Your part joins the lower end of a ball screw to a universal joint at the toe of a walking machine's foot. Zero is the axis of the joint's upper pin, a hardened 8 mm dowel.

The joint's block is 15.8 mm wide along that pin, is rounded to about 8 mm radius round it, and swings 25° each way. The screw's shoulder, 15 mm in diameter, seats 28 mm above the pin. From the shoulder a spigot of 9.98 mm diameter projects 4 mm downward, with an M6 thread inside.

The screw pushes and pulls with up to 760 N, reversing at every step. The ball nut that drives it also twists it with up to 1.35 N m either way, and your part must keep it from turning. The block also pushes with up to 160 N along the pin. The pin must be held firmly, as the block turns on it. Twelve a year.

I mill a fork from 7075-T6 bar, 16 mm wide and 26 mm along the pin. A 16 mm slot takes the block with 0.2 mm of play and leaves two ears of 5 mm. Both ears are reamed in one pass to 7.97 mm, so the pin sits tight in both and in line.

At each pin hole, half of 760 N gives 380 / (8 × 5) = 9.5 MPa. The 160 N bends an ear's root with 160 × 17 / (16 × 5² / 6) = 41 MPa. Both are low enough for a reversing load.

The slot's floor is 17 mm above the pin. An M6 cap screw goes up through it into the ball screw; its 6 mm head ends 11 mm above the pin, 3 mm clear of the swinging block. On top, a 10 mm recess 4.5 mm deep centres the spigot and lets the shoulder bear on the face.

Friction on that face keeps the ball screw from turning. Tightened to 10 N m, the M6 screw clamps with about 10 / (0.2 × 0.006) = 8300 N. Less the pull of 760 N, at a friction of 0.1 and a mean radius of 6.25 mm, the face holds 7540 × 0.1 × 0.00625 = 4.7 N m against 1.35 N m. The M6 screw goes in with threadlocker, as the twist reverses.

The part in build123d (millimetres):

```python
"""Rod fork."""

import math
from build123d import *

KNUCKLE = 16
CLEARANCE = {2: 2.4, 2.5: 2.9, 3: 3.4, 4: 4.5, 5: 5.5, 6: 6.6, 8: 9}
DOWEL_PRESS = 0.03
CUT = Mode.SUBTRACT


def rectangle(u0, u1, v0, v1, r=0):
    return [(u0, v0, r), (u1, v0, r), (u1, v1, r), (u0, v1, r)]


def spot(axis, u, v, w):
    """The point (u, v) across an axis, at w along it: (y, z) across x, (x, z) across y, (x, y) across z."""
    return Vector({"x": (w, u, v), "y": (u, w, v), "z": (u, v, w)}[axis])


def sketch(corners, axis="z", w=0):
    """A face from corners (u, v); a third figure is a corner's radius or, if negative, its chamfer."""
    points = [spot(axis, c[0], c[1], w) for c in corners]
    ends, edges = [], []
    for k, (p, corner) in enumerate(zip(points, corners)):
        size = corner[2] if len(corner) > 2 else 0
        back, on = (points[k - 1] - p).normalized(), (points[(k + 1) % len(points)] - p).normalized()
        half = math.radians(back.get_angle(on)) / 2
        reach = size / math.tan(half) if size > 0 else -size
        ends.append((p + back * reach, p + (back + on).normalized() * (size / math.sin(half) - size) if size > 0 else None, p + on * reach))
    for k, (start, middle, end) in enumerate(ends):
        if (start - ends[k - 1][2]).length > 1e-6:
            edges.append(Edge.make_line(ends[k - 1][2], start))
        if (end - start).length > 1e-6:
            edges.append(Edge.make_line(start, end) if middle is None else Edge.make_three_point_arc(start, middle, end))
    return Face(Wire(edges))


def slab(corners, axis, w0, w1, mode=Mode.ADD):
    """An outline extruded along an axis."""
    extrude(sketch(corners, axis, w0), amount=abs(w1 - w0), dir=spot(axis, 0, 0, w1 - w0).normalized(), mode=mode)


def rounds(profile, axis, spots, w, way, mode):
    """A profile (r, depth) revolved at each spot, from w along the axis."""
    tool = Solid.revolve(sketch(profile, "y"), 360, Axis.Z)
    add([tool.moved(Plane(spot(axis, u, v, w), z_dir=spot(axis, 0, 0, way)).location) for u, v in spots], mode=mode)


def bore(d, axis, spots, w0, w1, lead=0):
    """A through or flat-bottomed hole, with a lead-in chamfer at w0."""
    r, depth = d / 2, abs(w1 - w0)
    rounds([(0, 0), *([(r + lead, 0), (r, lead)] if lead else [(r, 0)]), (r, depth), (0, depth)], axis, spots, w0, w1 - w0, CUT)


def cleared(size, axis, spots, w0, w1):
    bore(CLEARANCE[size], axis, spots, w0, w1)


FORK_TOP = 28
FORK_FLOOR = 17

with BuildPart() as fork:
    slab([(-8, -8, 7.9), (8, -8, 7.9), (8, FORK_TOP), (-8, FORK_TOP)], "y", -13, 13)
    slab(rectangle(-KNUCKLE / 2, KNUCKLE / 2, -9, FORK_FLOOR), "x", -8, 8, CUT)
    bore(8 - DOWEL_PRESS, "y", [(0, 0)], -13, 13)
    cleared(6, "z", [(0, 0)], FORK_TOP, FORK_FLOOR)
    bore(10, "z", [(0, 0)], FORK_TOP, FORK_TOP - 4.5)

result = fork.part
```
